If a tool balancer's spring breaks, a pin is pushed out of the turning spring case and strikes a fixed stop. This boss houses the pin on the case's wall. Heights are outward from the wall's outer face.

- Wall: steel, 1 mm thick, 137 mm outside diameter, with a 14.1 mm hole.
- Pin: 5.9 mm stem through the wall, with a collar 8.8 mm across and 1.2 mm thick. At rest the collar lies at height 0; it must travel 4 mm outward.
- Closing screw: M12 x 1, 5.5 mm long under a 13 mm hexagon head. It stops the collar 3.3 mm below the head's seat.
- A steel bracket, joined for good to boss and wall, carries the blow. It is 1.5 mm thick, its underside at 6.5 mm, with a 16.1 mm hole.
- Fixed stops pass at 12 mm; the screw's head needs 2 mm.
- The blow stops a 9 kg tool after a drop of about 120 mm.

The pin's travel sets the height. Below the screw's seat come 3.3 mm to its stop, 4 mm of travel and the 1.2 mm collar, so the seat is at 8.5 mm. With the head on top that makes 10.5 mm, clear of the stops.

The boss is welded in place, so I turn it from mild steel S235, drilled and tapped in one chucking to keep pin and thread in line.

A 14 mm pilot, 1.2 mm long, stands in the wall's hole and locates the boss. Its 6.2 mm bore guides the pin, and the floor around that bore is the collar's rest. The body is 19 mm across up to the bracket.

Above it a 16 mm neck passes through the bracket and ends 0.5 mm proud, so the screw tightens on the boss and not on the sheet. The M12 thread is 7 mm deep, 1.5 mm more than the screw needs.

The part in FreeCAD (millimetres):

```python
"""Safety boss. Its pilot stands in the spring case's wall and its neck in the bracket; it guides the pin's nose."""

import FreeCAD as App
import Part
from FreeCAD import Vector

HOLLOW_D = 12
HOLLOW_PITCH = 1
HOLLOW_TAP_L = 7
HOLLOW_BORE_L = 8.5
SAFETY_BOSS_D, SAFETY_NECK, SAFETY_PILOT, SAFETY_HOLE = 19, (16, 2), (14, 1.2), 6.2

BRACKET_Z = HOLLOW_BORE_L - SAFETY_NECK[1]

(neck, neck_l), (pilot, pilot_l) = SAFETY_NECK, SAFETY_PILOT
boss = Part.makeCylinder(SAFETY_BOSS_D / 2, BRACKET_Z)
boss = boss.multiFuse([
    Part.makeCylinder(pilot / 2, pilot_l, Vector(0, 0, -pilot_l)),
    Part.makeCylinder(neck / 2, neck_l, Vector(0, 0, BRACKET_Z)),
]).removeSplitter()

boss = boss.cut(Part.makeCylinder(SAFETY_HOLE / 2, pilot_l + HOLLOW_BORE_L, Vector(0, 0, -pilot_l)))
boss = boss.cut(Part.makeCylinder((HOLLOW_D - HOLLOW_PITCH) / 2, HOLLOW_BORE_L))
boss = boss.cut(Part.makeCylinder(HOLLOW_D / 2, HOLLOW_TAP_L, Vector(0, 0, HOLLOW_BORE_L - HOLLOW_TAP_L)))  # M12 x 1

result = boss.removeSplitter()
Part.show(result)
```
